A stop rod sticks out of the front of a rifle rest's aluminium cradle. Between its nut and the cradle goes a piece that spreads the rod's load.

- Datum: the rod's axis on the cradle's front face; y runs across, z up.
- The cradle's face is 140 mm wide and reaches from z = -6 to 10. Flush below it is the front face of the slide, from z = -16 to -6.
- The rod's M8 thread passes through the piece into the cradle.
- An M8 nut, 13 mm across flats, is tightened against the front. The piece must not turn with it.
- M5 threads in the cradle at y = ±56, 10.5 mm deep.
- Thickness: the rod allows 3 mm here.
- Load: 150 N down on the rod's end, 117 mm ahead, or 17.5 Nm.
- Rain and oily hands. 300 a year.

The 17.5 Nm tries to pull the rod's thread out of the cradle while the nut's lower edge presses in. The nut's bearing face is about 11.6 mm across, so that edge lies 5.8 mm below the axis: 17.5 / 0.0058 = 3.0 kN on the thread, with or without a plate. Some 10 mm of M8 thread in the cradle's 6061-T6 carry this at about 24 MPa of shear, against a yield near 160 MPa. A plate 20 mm high, centred on the rod, reaches 10 mm down and bears on the slide's front face as well. That does not lower the pull, but it spreads the nut's pressure, which would otherwise fall right beside the cradle's lower edge, 6 mm below the axis.

Stainless 304 sheet, 3 mm thick, is stiff enough to carry load past the nut's edge and needs no coating outdoors. It also keeps the nut from digging into aluminium.

The plate is 140 mm long and covers the cradle's face. The two M5 screws, far out at 56 mm, keep it from turning with the nut. It is laser cut, passivated, and has 4 mm corners. Its holes, 8.5 and 5.5 mm, are wider than the sheet is thick, so they cut cleanly.

The model, in CadQuery:

```python
"""Front plate. Drawn flat, with its origin on the stop rod."""

import cadquery as cq

CLEAR = {3: 3.4, 4: 4.5, 5: 5.5, 6: 6.6, 8: 8.5, 10: 10.5}
head_l = 140
front_t = 3
front_h = 20
front_r = 4
front_screw_m = 5
front_screw_y = 56
rod_m = 8

plate = (
    cq.Workplane("XY")
    .box(head_l, front_h, front_t, centered=(True, True, False))
    .edges("|Z")
    .fillet(front_r)
)
plate = (
    plate.faces(">Z")
    .workplane(origin=(0, 0, front_t))
    .hole(CLEAR[rod_m])
    .faces(">Z")
    .workplane(origin=(0, 0, front_t))
    .pushPoints([(-front_screw_y, 0), (front_screw_y, 0)])
    .hole(CLEAR[front_screw_m])
)

result = plate
```
